This part closes the bottom of an upright 1.5 kW motor, holds its lower bearing and centres the motor in a steel carrier. From the floor of the carrier's recess (170 mm wide, 6 mm deep, with an 80 mm bore through it), the motor shell starts 12 mm up with a 133 mm bore, and the 62 × 16 mm bearing lies between 22 and 6 mm down; it brings 2.3 kN sideways and 0.7 kN along the axis, either way. Four M6 tie bolts on a 154 mm circle end here, and four more, 12° further round, pass on into the carrier. The motor is lowered in with a pinion, 25.4 mm across, whose tip ends 74 mm down; it must be centred before that tip reaches a seal 31 mm down, made for a 30 mm shaft, and below the bore there is room to 45 mm down. We build 300 a year.

Centring before the pinion touches the seal fixes the shape. A pilot 44 mm long enters the carrier's bore when the pinion's tip is still 30 mm down, 1 mm above the seal. The chamfers, 1 mm on the pilot and 0.5 mm on the bore, delay the full fit until the tip is 31.5 mm down, 0.5 mm too late. As the tip reaches the seal, the pilot can still stand 0.5 mm off centre; the pinion has about 2 mm to spare all round inside the seal, so it doesn't touch. But the motor must be centred by then, so the pilot's chamfer has to shrink from 1 to 0.3 mm: the full fit then comes with the tip 30.8 mm down, 0.2 mm above the seal, and the bore's chamfer still helps the pilot in. The pilot ends 1 mm above the floor of the room below.

The piece is cast in A356 in sand, as there are no dies for pressure casting, and then turned. The pilot is 79.97 mm across, a sliding fit in the carrier.

The bearing sits inside the pilot with 9 mm of wall round it. A 54 mm shoulder above takes upward thrust, and a circlip in a 65 mm groove takes downward thrust.

The flange rests on the recess floor. Its 178 mm lip stays 0.5 mm above the carrier, so only one face seats. On top, a 5 mm spigot centres the shell. The flange is 12 mm thick and tapped M6 for the tie bolts; the other four bolts pass through 7 mm holes.

CAD program (build123d, mm):

```python
"""Lower shield."""

import math
from build123d import *

SLIP = 0.03
SPIGOT = 0.1  # off the spigot of a shield or cover
LEAD = 0.5  # lead-in chamfer


def circle(d, count, start=0, z=0, centre=(0, 0)):
    """Points evenly spaced on a circle of diameter d."""
    turns = [math.radians(start + 360 * k / count) for k in range(count)]
    return [(centre[0] + d / 2 * math.cos(a), centre[1] + d / 2 * math.sin(a), z) for a in turns]


CARRIER_Z = 297
CARRIER_T = 25
CARRIER_TOP = CARRIER_Z + CARRIER_T
MOTOR_RECESS_D, MOTOR_RECESS, MOTOR_PILOT = 170, 6, 80
MOTOR_Z = CARRIER_TOP - MOTOR_RECESS
LIP_D, LIP_TOP = 178, 12
SHELL_STEP_D = 133
TIE_BOLTS, MOTOR_BOLTS = (circle(154, 4, start) for start in (39, 51))  # M6 from above: into the lower shield, and on into the carrier
TIE_BOLT_HOLE = 7
SPIGOT_L = 5
LOWER_BEARING = (30, 62, 16)
LOWER_BEARING_Z, LOWER_SHIELD_BORE = 294, 54
BOSS_L = 44  # the pilot enters the carrier before the pinion reaches the seal
BORE_CLIP = (65, 2.15, 2)  # DIN 472 for 62: groove diameter, groove width, thickness
LOWER_SHIELD = [(LOWER_BEARING[1], -BOSS_L, LEAD), (MOTOR_PILOT - SLIP, -BOSS_L, 1), (MOTOR_PILOT - SLIP, 0), (MOTOR_RECESS_D - 2, 0, LEAD), (MOTOR_RECESS_D - 2, MOTOR_RECESS + 0.5),
                (LIP_D, MOTOR_RECESS + 0.5), (LIP_D, LIP_TOP, LEAD), (SHELL_STEP_D - SPIGOT, LIP_TOP), (SHELL_STEP_D - SPIGOT, LIP_TOP + SPIGOT_L, 1), (LOWER_SHIELD_BORE, LIP_TOP + SPIGOT_L, LEAD),
                (LOWER_SHIELD_BORE, LOWER_BEARING_Z + LOWER_BEARING[2] - MOTOR_Z), (LOWER_BEARING[1], LOWER_BEARING_Z + LOWER_BEARING[2] - MOTOR_Z)]
Z = Vector(0, 0, 1)
UP = (Align.CENTER, Align.CENTER, Align.MIN)


def corners(points):
    """A half section with its chamfers worked out: (diameter, z)."""
    out = []
    for k, (d, z, *edge) in enumerate(points):
        here = Vector(d / 2, z)
        for other in (points[k - 1], points[(k + 1) % len(points)]) if edge else ():
            cut = here + (Vector(other[0] / 2, other[1]) - here).normalized() * edge[0]
            out.append((2 * cut.X, cut.Y))
        out += [] if edge else [(d, z)]
    return [p for k, p in enumerate(out) if math.dist(p, out[k - 1]) > 1e-6]


def section(points):
    return Face(Wire.make_polygon([(d / 2, 0, z) for d, z in corners(points)]))


def band(outside, bore, low, high):
    """The sketch of a groove or tube."""
    return section([(bore, low), (outside, low), (outside, high), (bore, high)])


def facing(spots, way):
    return [Plane(spot, z_dir=way).location for spot in spots]


def drill(spots, d, depth, way=-Z, lead=0.0):
    with Locations(*facing(spots, way)):
        Cylinder(d / 2, depth, align=UP, mode=Mode.SUBTRACT)
        if lead:
            Cone(d / 2 + lead, d / 2, lead, align=UP, mode=Mode.SUBTRACT)


with BuildPart() as shield:
    revolve(section(LOWER_SHIELD), Axis.Z)
    revolve(band(BORE_CLIP[0], 0, LOWER_BEARING_Z - MOTOR_Z - BORE_CLIP[1], LOWER_BEARING_Z - MOTOR_Z), Axis.Z, mode=Mode.SUBTRACT)
    drill(TIE_BOLTS, 6, LIP_TOP, Z)
    drill(MOTOR_BOLTS, TIE_BOLT_HOLE, LIP_TOP, Z)

result = shield.part
```
